Here is a small one: the wheel-side wall for each half of a cart's chain case. There are two cases with two halves each, so four a year, and one shape should serve front and rear.

Measure from the axle, along the line to the small sprocket, 244.3 mm away, and square to it. The halves meet on that line. Your wall closes the edge of a 2 mm rim strip whose outside has corners at (-106, 0), (-106, 141), (282, 29) and (282, 0) mm; the middle two are rounded 96 and 21 mm.

A turning hub flange, 124 mm in diameter, passes through the wall around the axle. The tyre's side runs 18.8 mm beyond the strip's edge and throws mud and stones at the wall. The small sprocket's shaft ends inside the case.

The wall has to cover everything except the turning flange. I cut it by laser from 1.5 mm S235 sheet. That is thick enough to stitch weld to the 2 mm strip, and it leaves 17.3 mm to the tyre.

The outline is flush with the outside of the strip, so the weld runs along one clean edge. Round the axle, half of a 130 mm circle is cut away, 3 mm clear of the flange. The gap is kept small because soil comes in there. The small sprocket's end stays closed, since no shaft comes out on this side.

With no screw holes or other one-sided features, the plate turns over to make the other half. All four are then the same blank from one drawing. Paint follows once the strip is on, so the weld is covered as well.

The part in build123d (millimetres):

```python
"""Guard outer plate."""

from math import asin, degrees, hypot, pi, radians, sin, tan
from build123d import *

FLANGE_D = 124
PITCH = 9.525
SMALL_TEETH = 13
LARGE_TEETH = 60
LINKS = 90


def pitch_radius(teeth):
    return PITCH / 2 / sin(pi / teeth)


def chain_centres():
    """The distance of the two sprockets at which the chain closes."""
    step, centres = pitch_radius(LARGE_TEETH) - pitch_radius(SMALL_TEETH), LINKS * PITCH / 3
    for _ in range(20):
        wrapped = (LARGE_TEETH + SMALL_TEETH) / 2 + (LARGE_TEETH - SMALL_TEETH) * asin(step / centres) / pi
        centres = hypot((LINKS - wrapped) * PITCH / 2, step)
    return centres


CENTRES = chain_centres()
GUARD_T = 1.5
GUARD_GAP = 3
BAND_T = 2
BAND_RS = (105, 37)
BAND_CORNERS = (95, 20)
BAND_TAPER = degrees(asin((BAND_RS[0] - BAND_RS[1]) / CENTRES))


def band_corners(grow, edge):
    """One half of the guard, from the large sprocket at the origin to the small one on +x. It starts and ends on y = edge."""
    large, small = (r + grow for r in BAND_RS)
    return [(-large, edge), (-large, large * tan(radians(45 + BAND_TAPER / 2))), (CENTRES + small, small * tan(radians(45 - BAND_TAPER / 2))), (CENTRES + small, edge)]


def guard_half():
    with BuildSketch() as half:
        Polygon(*band_corners(BAND_T / 2, 0)[::-1], align=None)
        for end, radius in zip((0, -1), BAND_CORNERS):
            fillet(half.vertices().filter_by(lambda v: v.Y > 1).sort_by(Axis.X)[end], radius + BAND_T / 2)
    return half.sketch


with BuildPart() as piece:
    with BuildSketch():
        add(guard_half())
        Circle(FLANGE_D / 2 + GUARD_GAP, mode=Mode.SUBTRACT)
    extrude(amount=GUARD_T / 2, both=True)

result = piece.part
```
